- Holds a ball screw's fixed bearings and passes 340 N of thrust, either way, into a rail and two side covers.
- Datum: y outward from the rail's end, h from its underside, x from the centre; mm.
- Threads in the rail's end: M4 at x ±6, h 4.75. In the covers' ends, also at y 0: M3 at x ±21, h 22.
- Covers: 38.2 apart inside, top flanges above h 39.5, M3 from above at x ±16, y −4.5.
- Axis h 27: bearing pair 22 x 14, outer end at y 11.3, held by a retainer with four M3 at 21 x 17. A buffer, 23 outside and 7.5 long, reaches y −14.
- Guide blocks, h 14 high, run in to y −5.3.
- Belt plate on y 11: M3 at x ±20, h 37; its other screws pass through to rail and covers.
- Strip clamp on h 39.5, 37 wide and 7.4 long: M2.5 at x ±15, y 7.
- Body 51 wide, from h 1.5 to h 42, clear of the face under the rail. Quantity: 1,500 a year.

Thrust sets this part. Inward, the bearings press on a shoulder 3.8 mm thick between the 22 mm seat and a 17 mm bore. Its face is 153 mm², so 340 N gives 2.2 MPa. Outward, the retainer holds them. The seat is 13.7 mm deep for 14 mm of bearing, so the rings stand 0.3 mm proud and are clamped solid.

The block is 6061-T6, milled from flat bar in three set-ups and anodised with its seats masked. The holes toward rail and covers are plain, 4.5 and 3.4 mm, so the block can shift 0.2 mm to line up with the screw before it is tightened.

The 9 mm tenon between the covers starts at h 14.5, which lets the guide blocks run in beneath with 0.5 mm clear.

Some walls are thin: 1.5 mm above the bearing seat and 1 mm beside the retainer's threads, each 0.5 mm less at the lead-in, and 1 mm under the rail screws' holes.

The part in CadQuery (millimetres):

```python
"""Drive block. Clamped between the belt plate and the ends of rail and side covers; the screws' play lets it be set to the ball screw."""

from math import radians, tan
import cadquery as cq

STROKE = 50
AXIS = 27  # height of the ball screw
RAIL_L = STROKE + 106
RAIL_SCREW_X = 6
RAIL_SCREW_H = 4.75
GUIDE_H = 14
BODY_W, BODY_BOTTOM, BODY_TOP, BOTTOM_R, TOP_R = 51, 1.5, 42, 3.5, 2
END_L = 7.2
END_GAP = 0.3
DRIVE_L = 11
TENON_W = 37.6
TENON_TOP = 39.5
DRIVE_TENON = 9
TENON_LIFT = GUIDE_H + 0.5  # the guide blocks run in under the drive block's tenon
RAIL_Y = END_L + END_GAP
RAIL_END = RAIL_Y + RAIL_L
PLATE_Y = RAIL_END + DRIVE_L
TIE_X = 21
TIE_H = 22
SIDE_SCREW_X = 16
SIDE_SCREW_Y = 4.5
FIXED_D, FIXED_W, FIXED_SHOULDER, FIXED_PROUD = 22, 7, 17, 0.3  # sealed 708s, matched face to face: the preload is ground in, so their rings are clamped solid
RETAINER_HOLES = (21, 17)
BUMPER_SEAT = 22
BUMPER_SINK = 2.5
LEAD_IN = 0.5  # at the mouths of the seats
SPACER_Y = PLATE_Y + FIXED_PROUD
FIXED_Y = SPACER_Y - 2 * FIXED_W
DRIVE_CLAMP_X = 15
DRIVE_CLAMP_Y = PLATE_Y - 4
PLATE_SCREW_X = 20
PLATE_SCREW_H = 10
PITCH = {2.5: 0.45, 3: 0.5, 4: 0.7, 5: 0.8}
CLEAR = {2.5: 2.9, 3: 3.4, 4: 4.5}
DRILL_POINT = 140


def both(v):
    return (-v, v)


def point_length(d):
    return d / 2 / tan(radians(DRILL_POINT / 2))


def pilot(d, depth):
    """Diameter and full depth of the drill that goes before the tap."""
    return d - PITCH[d], depth + 2 * PITCH[d]


def tapped(mouths, d, depth):
    """Tapped holes, each with its drilled end."""
    drill, drill_depth = pilot(d, depth)
    hole = (
        cq.Workplane("XZ")
        .polyline([
            (0, 0),
            (d / 2, 0),
            (d / 2, -depth),
            (drill / 2, -depth),
            (drill / 2, -drill_depth),
            (0, -drill_depth - point_length(drill)),
        ])
        .close()
        .revolve(360, (0, 0, 0), (0, 1, 0))
        .val()
    )
    return mouths.eachpoint(lambda loc: hole.moved(loc), True)


body = (
    cq.Workplane("XZ")
    .center(0, (BODY_BOTTOM + BODY_TOP) / 2)
    .rect(BODY_W, BODY_TOP - BODY_BOTTOM)
    .extrude(-DRIVE_L)
    .edges("|Y and <Z").fillet(BOTTOM_R)
    .edges("|Y and >Z").fillet(TOP_R)
)
# room for the strip's clamp
clamp_room = (
    cq.Workplane("XZ")
    .center(0, BODY_TOP)
    .rect(TENON_W, 2 * (BODY_TOP - TENON_TOP))
    .extrude(-DRIVE_L)
)
tenon = (
    cq.Workplane("XZ")
    .center(0, (TENON_LIFT + TENON_TOP) / 2)
    .rect(TENON_W, TENON_TOP - TENON_LIFT)
    .extrude(DRIVE_TENON)
    .edges("|Y").fillet(1)
)

# Bores and seats on the screw's axis, with their lead-ins
bore = (
    cq.Workplane("XY", origin=(0, 0, AXIS))
    .polyline([
        (0, -DRIVE_TENON),
        (BUMPER_SEAT / 2 + LEAD_IN, -DRIVE_TENON),
        (BUMPER_SEAT / 2, -DRIVE_TENON + LEAD_IN),
        (BUMPER_SEAT / 2, -DRIVE_TENON + BUMPER_SINK),
        (FIXED_SHOULDER / 2, -DRIVE_TENON + BUMPER_SINK),
        (FIXED_SHOULDER / 2, FIXED_Y - RAIL_END),
        (FIXED_D / 2, FIXED_Y - RAIL_END),
        (FIXED_D / 2, DRIVE_L - LEAD_IN),
        (FIXED_D / 2 + LEAD_IN, DRIVE_L),
        (0, DRIVE_L),
    ])
    .close()
    .revolve(360, (0, 0, 0), (0, 1, 0))
)

tie_holes = (
    cq.Workplane("XZ")
    .pushPoints([(x, TIE_H) for x in both(TIE_X)])
    .circle(CLEAR[3] / 2)
    .extrude(-DRIVE_L)
)
rail_holes = (
    cq.Workplane("XZ")
    .pushPoints([(x, RAIL_SCREW_H) for x in both(RAIL_SCREW_X)])
    .circle(CLEAR[4] / 2)
    .extrude(-DRIVE_L)
)

drive_face = cq.Workplane("ZX", origin=(0, DRIVE_L, AXIS))
top_face = cq.Workplane("XY", origin=(0, 0, TENON_TOP))
retainer_taps = tapped(drive_face.rarray(RETAINER_HOLES[1], RETAINER_HOLES[0], 2, 2), 3, 7)
plate_taps = tapped(drive_face.pushPoints([(PLATE_SCREW_H, x) for x in both(PLATE_SCREW_X)]), 3, 7)
side_taps = tapped(top_face.pushPoints([(x, -SIDE_SCREW_Y) for x in both(SIDE_SCREW_X)]), 3, 6.5)
clamp_taps = tapped(top_face.pushPoints([(x, DRIVE_CLAMP_Y - RAIL_END) for x in both(DRIVE_CLAMP_X)]), 2.5, 6.5)

result = (
    body.cut(clamp_room)
    .union(tenon)
    .cut(bore)
    .cut(tie_holes)
    .cut(rail_holes)
    .cut(retainer_taps)
    .cut(plate_taps)
    .cut(side_taps)
    .cut(clamp_taps)
)
```
